In the row of cord guides on the back of a hand, this short piece fills a 7 mm place between two others and keeps three 0.8 mm cords covered and apart; three fingers have one, which makes 30 a year. Heights count from the finger's knuckle axis: it stands on a rail with shoulders at 11.45 mm, 12.4 mm wide over all, and a central key 8 mm wide that rises to 16 mm, while the cords pass straight through at 18 mm, 3 mm apart. The neighbouring guides are 14 mm wide and 21.5 mm high, and since the cords don't turn here, only their light friction loads it.

Almost no load acts on it, so the walls are set by what sinters soundly. In PA12, with the bores upright, it needs no tooling.

A slot of 8.3 mm straddles the key and ends at 16.05 mm, which leaves 0.15 mm a side and 0.05 mm on top for glue; the sole at 11.5 mm leaves 0.05 mm on the shoulders too. The sides need the wider gap: key and guide are both sintered, each true to about 0.1 mm at best, so a slot of 8.1 mm could jam on its key. It would have 0.1 mm of play in all where sintered faces need 0.3 mm. Glue on five faces is enough here, so there is no pin or stitch.

The bores are 1.5 mm. Between them and the slot 1.2 mm of nylon remain, and 1.5 mm between one bore and the next. The guide is 6.7 mm long, to leave 0.3 mm to its neighbour. Width and height match the row at 14 and 21.5 mm, and the top edges are rounded by 1 mm, so that a sleeve slides over.

The model, in OpenSCAD:

```openscad
// Spacer guide.

$fn = 96;

GLUE_GAP = 0.05;
SOLE = 11.5;
KEY_W = 8;
KEY_TOP = 16;
FIT = 0.3;  // in all, between sintered faces and what they hold
CORD_BORE = 1.5;
SEAM = 0.3;

width = 14;  // of the guides
pitch = 3;  // of the cords
back = 21.5;  // top of the guides on the hand
arm = 18;  // height of the cords
crown_r = 1;

SPACER_L = 7;
eps = 0.01;

module outline() {
    half = width / 2;
    hull() {
        translate([-half, SOLE])
            square([width, eps]);
        for (side = [-1, 1])
            translate([side * (half - crown_r), back - crown_r])
                circle(crown_r);
    }
}

module section() {
    difference() {
        outline();
        translate([-(KEY_W + FIT) / 2, 0])
            square([KEY_W + FIT, KEY_TOP + GLUE_GAP]);
        for (k = [-1, 0, 1])
            translate([k * pitch, arm])
                circle(d = CORD_BORE);
    }
}

rotate([90, 0, 90])
    linear_extrude(SPACER_L - SEAM)
        section();
```
